Each feed dispenser in a cow stall needs a small hopper between the overhead feed pipe and the auger. It must come off without tools for the pipe side, and pellets mustn't hang up in it.

Datum: the centre of the dispenser's socket mouth, x forward, z up.
- Socket: its axis leans back 20° at the top. The bore is 69.8 mm at the mouth and 69.3 mm at 26 mm depth. A shut-off slide crosses it 27.5 mm down. The tip of one 4.2 mm screw enters square to x, 12 mm down, from the left or the right.
- Feed pipe: 90 mm, upright or leaning by up to 6°, at x = −73, its end at z = 157. Its rubber seal needs a 100 mm hole in a 3 mm wall.
- Support: the top edge of a 3 mm plate, along y, at x = 62 to 65 and z = 137.
- An M18 level sensor enters from behind.
- The next hopper stands 170 mm away.

Contents: up to 3 kg of pellets. Dusty, damp air. 800 a year.

This is a closed, hollow shape with a hook, needed in hundreds. Rotational moulding in HDPE makes it in one piece with a simple mould; the openings are cut afterwards. The wall is 3 mm, to suit the seal, with 12 mm corners that fill evenly.

At 156 mm wide it leaves 14 mm to its neighbour. The top reaches back to x = −145, which takes the 100 mm inlet with room for the seal's lip. From there the rear wall slopes at 52° to the outlet, and the sides are steeper still, so pellets slide, though a few can rest on the narrow floor round the neck.

The neck leans with the socket. It is 68.6 mm in diameter and 26 mm long, and stops 1.5 mm above the slide. Its outlet is 56 mm, and two 5.5 mm holes let the screw's tip in from either side. Forward, the body steps out over the plate's edge, so the hopper hooks on there, while its floor stands on the socket's mouth and the neck guides it. That step has a level floor, but the pile, falling at some 30° from the pipe's edge, stays below it. An 18.5 mm hole near the top takes the sensor.

The model, in CadQuery:

```python
"""Hopper."""

from math import cos, radians, sin
import cadquery as cq

CLEAR = {4: 4.5, 5: 5.5, 6: 6.6, 8: 9, 12: 14}  # clearance holes by thread
FEEDER_RISE = 20
BODY_SEAT = 105
BRANCH_H = 78
NECK_SCREW_H = 66
HOLDER_T = 3
HOLDER_TOP = 185
HOPPER_WALL, HOPPER_EDGE, HOPPER_W, HOPPER_H, HOPPER_SHOULDER, HOPPER_FRONT, HOPPER_BACK = 3, 12, 156, 177, 105, -145, 53
HOPPER_FOOT, HOPPER_TAPER, HOOK_END, HOOK_ROOT, NECK_D, NECK_L, NECK_EDGE, OUTLET_D, INLET_D = 52, 70, 132, 6, 68.6, 26, 6, 56, 100
SENSOR_D = 18
SENSOR_H = 142
PIPE_X = -73

RISE = cq.Vector(cos(radians(FEEDER_RISE)), 0, sin(radians(FEEDER_RISE)))
NECK = cq.Vector(-RISE.z, 0, RISE.x)  # up the socket's axis, which stands square to the auger
HOOK_H = (RISE * (BODY_SEAT + HOLDER_T) + NECK * (HOLDER_TOP - BRANCH_H)).z  # the hook lies on the holder's top edge


def on_neck(h):
    """A workplane square to the neck's axis, h up from the foot."""
    return cq.Workplane(cq.Plane(NECK * h, (0, 1, 0), NECK))


def hopper_form(inset=0):
    """The hopper's outside, or that form set in by inset."""
    throat = cq.Vector(HOPPER_BACK, 0, HOOK_H)
    foot_x, foot_z = RISE.x * HOPPER_FOOT, RISE.z * HOPPER_FOOT
    flare = HOPPER_W / 2 - HOPPER_FOOT

    profile = (
        cq.Workplane("XZ", origin=(0, HOPPER_W / 2 - inset, 0))
        .polyline([
            (-foot_x, -foot_z),
            (foot_x, foot_z),
            (HOPPER_BACK, HOOK_H),
            (HOOK_END, HOOK_H),
            (HOOK_END, HOPPER_H),
            (HOPPER_FRONT, HOPPER_H),
            (HOPPER_FRONT, HOPPER_SHOULDER),
        ])
        .close()
    )
    # the tapering sides, drawn past the hopper's foot and top
    sides = (
        cq.Workplane("YZ", origin=(-2 * HOPPER_W, 0, 0))
        .polyline([
            (-(HOPPER_FOOT - flare), -HOPPER_TAPER),
            (HOPPER_FOOT - flare, -HOPPER_TAPER),
            (HOPPER_FOOT + 3 * flare, 3 * HOPPER_TAPER),
            (-(HOPPER_FOOT + 3 * flare), 3 * HOPPER_TAPER),
        ])
        .close()
    )
    if inset:
        profile = profile.offset2D(-inset, "intersection")
        sides = sides.offset2D(-inset, "intersection")

    form = (
        profile.extrude(HOPPER_W - 2 * inset)
        .edges(cq.selectors.NearestToPointSelector(throat.toTuple()))
        .fillet(HOOK_ROOT + inset)
        .intersect(sides.extrude(4 * HOPPER_W))
        .edges()
        .filter(lambda e: (e.Center() - throat).Length > 3 * HOOK_ROOT)
        .fillet(HOPPER_EDGE - inset)
    )
    neck = (
        on_neck(inset - NECK_L)
        .circle(NECK_D / 2 - inset)
        .extrude(NECK_L + 2)
        .edges(cq.selectors.NearestToPointSelector((NECK * (inset - NECK_L)).toTuple()))
        .fillet(NECK_EDGE - inset)
    )
    form = form.union(neck)
    if inset:
        form = form.edges(cq.selectors.NearestToPointSelector((NECK * inset).toTuple())).fillet(inset)
    return form


hopper = hopper_form().cut(hopper_form(HOPPER_WALL))

# inlet, outlet, sensor hole and the neck's cross screw
inlet = cq.Workplane("XY", origin=(PIPE_X, 0, HOPPER_H)).circle(INLET_D / 2).extrude(-(HOPPER_WALL + 1))
outlet = on_neck(-NECK_L).circle(OUTLET_D / 2).extrude(HOPPER_WALL + 1)
sensor = cq.Workplane("YZ", origin=(HOPPER_FRONT, 0, SENSOR_H)).circle((SENSOR_D + 0.5) / 2).extrude(HOPPER_WALL + 1)
screw = (
    cq.Workplane("XZ", origin=(NECK * (NECK_SCREW_H - BRANCH_H)).toTuple())
    .circle(CLEAR[5] / 2)
    .extrude(NECK_D, both=True)
)

result = hopper.cut(inlet).cut(outlet).cut(sensor).cut(screw)
```
